A gripper's two jaws close on a vial cap by equal amounts. A small gear motor drives both through this part, which sits between two opposed toothed faces.

- The jaws' pitch lines run 3.5 mm to either side of the motor's axis. Their teeth will be cut to suit.
- Each jaw moves 2 mm and must push with 14 N.
- The motor gives 0.1 N m on a D shaft, 3 mm across, with its flat 1 mm from the centre.
- The jaws offer 11 mm of height for the teeth.
- Slow and frequent moves, dry, with no backlash that would loosen the grip.
- 300 a year.

The pitch radius is given: 0.1 N m/(2 × 3.5 mm) = 14 N a jaw, as asked. What remains is the tooth size. Module 1 would leave 7 badly undercut teeth; module 0.5 gives 14, which a hob still cuts soundly. Between root and bore 1.35 mm of metal remains.

A face width of 4 mm is enough. By the Lewis formula a tooth carries 14/(4 × 0.5 × 0.28) = 25 MPa, modest for brass. Brass also turns and hobs cleanly and runs dry against the jaws. The 2 mm stroke takes only 33° of turn, so a few teeth do all the work.

Teeth are thinned by 0.06 mm for backlash. That doesn't loosen the grip, because the motor keeps pressing one way. The 3.05 mm bore is broached with a flat for the D shaft and leaves a film's room for retaining compound.

The model, in build123d:

```python
"""Pinion."""

import math
from build123d import *

CUT = Mode.SUBTRACT
MODULE = 0.5
PINION_TEETH = 14
BACKLASH = 0.06
PRESSURE = math.radians(20)
PINION_BORE = 3.05
PINION_FLAT = 1.025
PINION_R = MODULE * PINION_TEETH / 2

base, top, root = PINION_R * math.cos(PRESSURE), PINION_R + MODULE, PINION_R - 1.25 * MODULE
involute = lambda r: math.tan(a := math.acos(min(base / r, 1))) - a
half = lambda r: (math.pi * MODULE / 2 - BACKLASH) / (2 * PINION_R) + involute(PINION_R) - involute(r)
point = lambda r, a: (r * math.cos(a), r * math.sin(a))
radii = [root, base, PINION_R, (PINION_R + top) / 2, top]
with BuildPart() as pinion:
    with BuildSketch():
        with BuildLine():
            for k in range(PINION_TEETH):
                middle, step = math.pi / 2 + 2 * math.pi * k / PINION_TEETH, 2 * math.pi / PINION_TEETH
                rising, falling = [[point(r, middle + s * half(r)) for r in radii] for s in (-1, 1)]
                Spline(*rising)
                Line(rising[-1], falling[-1])
                Spline(*falling[::-1])
                Line(falling[0], point(root, middle + step - half(root)))
        make_face()
    extrude(amount=4)
    with BuildSketch():  # for the motor's D shaft, with room for retaining compound
        Circle(PINION_BORE / 2)
        with Locations((0, PINION_FLAT + 1)):
            Rectangle(4, 2, mode=CUT)
    extrude(amount=4, mode=CUT)

result = pinion.part
```
